Weld current flows through a turning chuck and must not enter the slewing ring that carries it. Design the ring that parts one face of the turning race from the metal clamped against it. One goes on each face, four in a machine, 240 a year.

All sizes are from the spindle's axis.

- The race's face runs from radius 252 to 290. Behind it the outer edge is free for 3 mm; on a geared race the teeth begin there.
- The part clamped to it has a pilot of 586 mm diameter, 2 mm deep. The two must stay roughly centred without touching; final truing is done before tightening.
- 16 M12 bolts pass on radius 272, evenly spaced from 11.25°, in insulating sleeves 14.3 mm across.
- Eight M6 plastic screws sit on the same radius, evenly spaced from 0°.

Each bolt clamps with 30 kN. The joint carries up to 9.5 kN m by friction. Expect grease and 40 °C.

The ring has to insulate, bear the clamping and pass torque by friction. Phenolic laminate does this as plain sheet, milled to shape.

The web is 2 mm thick. 16 × 30 kN over its contact with the race gives about 8 MPa, which laminate bears easily. The torque asks 9500 / 0.272 = 35 kN of friction out of 480 kN of clamping, a coefficient of 0.073. Grease can bring laminate on steel down to about 0.1, which leaves little in hand, so the ring and the metal on both sides of it are wiped free of grease before they are clamped; dry, they give about 0.2.

A rim 2 mm high and just under 3 mm wide goes over the race's 580 mm edge without play and keeps the pilot's wall away from the steel. Outside, the ring measures 585.7 mm, which leaves 0.3 mm in the pilot for truing.

The bore starts at radius 254, clear of the race's inner edge. Sixteen 14.5 mm holes pass the sleeves, and eight of 6.6 mm the plastic screws.

The part in OpenSCAD (millimetres):

```openscad
// Race insulator.

$fn = 48;
RING_FN = 288;

CLEAR_6 = 6.6;
LEAD_IN = 0.5;

PILOT_DEEP = 2;
OUTER_R = 290;
BOLTS_R = 272;
OUTER_BOLTS = [for (k = [0:15]) 11.25 + 360 * k / 16];
INSULATOR_IN = 254;
INSULATOR_R = 293;
INSULATOR_T = 2;
INSULATOR_PLAY = 0.3;
BOLT_SLEEVE_HOLE_D = 14.5;
SLIP_SCREWS = [for (k = [0:7]) 360 * k / 8];

INSULATOR_D = 2 * INSULATOR_R - INSULATOR_PLAY;
INSULATOR_H = INSULATOR_T + PILOT_DEEP;

// Holes at these angles on the bolt circle.
module holes(angles, d) {
    for (a = angles)
        rotate(a)
            translate([BOLTS_R, 0])
                circle(d = d);
}

// The flat ring, which reaches halfway into the rim.
module floor_ring() {
    linear_extrude(height = INSULATOR_T)
        difference() {
            circle(r = (OUTER_R + INSULATOR_D / 2) / 2, $fn = RING_FN);
            circle(r = INSULATOR_IN, $fn = RING_FN);
            holes(OUTER_BOLTS, BOLT_SLEEVE_HOLE_D);
            holes(SLIP_SCREWS, CLEAR_6);
        }
}

// The thin rim, with the lead-in of its seat.
module rim() {
    rotate_extrude($fn = RING_FN)
        polygon([
            [OUTER_R, 0],
            [INSULATOR_D / 2, 0],
            [INSULATOR_D / 2, INSULATOR_H],
            [OUTER_R + LEAD_IN, INSULATOR_H],
            [OUTER_R, INSULATOR_H - LEAD_IN]
        ]);
}

// One lies on each face of a turning race; its thin rim is pushed over the race without play.
module race_insulator() {
    union() {
        floor_ring();
        rim();
    }
}

race_insulator();
```
